We need the shaft for a direct-drive propeller motor with a rotating outer bell. It joins the bell's cap to two bearings and centres the propeller hub. Heights run from the cap's top face, downward negative.

- Cap: 12.00 mm bore, from 0 to -9. The joint is permanent.
- Propeller hub, on top of the cap: 16.05 mm bore, 3.5 mm deep.
- Bearings, 12 x 24 x 6: from -9 to -15 and from -28.5 to -34.5, with a spacer between their inner rings.
- Below them: a 24 mm bore, closed at -38.

The propeller pulls up with 146 N at 4,200 rpm, and the shaft must pass this to the lower inner ring. Torque goes from bell to propeller directly. The balanced bell, with the shaft in it, must slide into the bearings by hand. It works in wet spray; 240 a year.

Two fits settle this shaft: tight in the cap, free in the bearings. The seat is 12.03 mm for a press fit. It stops at -8.5, half a millimetre inside the cap, so the upper bearing never meets the larger diameter. Below it the journal is 11.98 mm and slides in by hand. Both are ground.

A 16 mm head, 3 mm high, rests on the cap. It centres the propeller hub and takes the upward pull. At the other end a groove, 11.5 mm across and 1.1 mm wide, starts at -34.5 for a standard circlip under the lower inner ring. The 146 N causes only 1.4 MPa there, so strength doesn't decide the material.

I choose stainless 303 because it turns cleanly and needs no coating on the fits. The end at -36.8 clears the floor by 1.2 mm.

CAD program (CadQuery, mm):

```python
"""Rotor shaft. The underside of its head, which centres the propeller hub, is z = 0."""

import cadquery as cq

LEAD_IN = 0.4
STATOR_H = 20
STATOR_Z = 9
SHAFT_PLAY = 0.02
CAP_PRESS = 0.03
BEARING = (12, 24, 6)  # 6901
LOWER_BEARING_Z = 3.5
BELL_TOP = 38
SHAFT_HEAD, SHAFT_END = (16, 3), 1.2
CIRCLIP_GROOVE = 11.5
CIRCLIP_SLOT = 1.1


def turned(corners):
    """Revolves corners (radius, z) about z."""
    return cq.Workplane("XZ").polyline(corners).close().revolve(360, (0, 0), (0, 1))


SHAFT_L = BELL_TOP - SHAFT_END
SHAFT_GROOVE = LOWER_BEARING_Z - BELL_TOP
SHAFT_SEAT_L = BELL_TOP - STATOR_Z - STATOR_H - 0.5

r, seat, head, high = (BEARING[0] - SHAFT_PLAY) / 2, (BEARING[0] + CAP_PRESS) / 2, SHAFT_HEAD[0] / 2, SHAFT_HEAD[1]
shaft = turned([
    (0, high),
    (head - LEAD_IN, high),
    (head, high - LEAD_IN),
    (head, 0),
    (seat, 0),
    (seat, -SHAFT_SEAT_L),
    (r, -SHAFT_SEAT_L),
    (r, SHAFT_GROOVE),
    (CIRCLIP_GROOVE / 2, SHAFT_GROOVE),
    (CIRCLIP_GROOVE / 2, SHAFT_GROOVE - CIRCLIP_SLOT),
    (r, SHAFT_GROOVE - CIRCLIP_SLOT),
    (r, LEAD_IN - SHAFT_L),
    (r - LEAD_IN, -SHAFT_L),
    (0, -SHAFT_L),
])

result = shaft
```
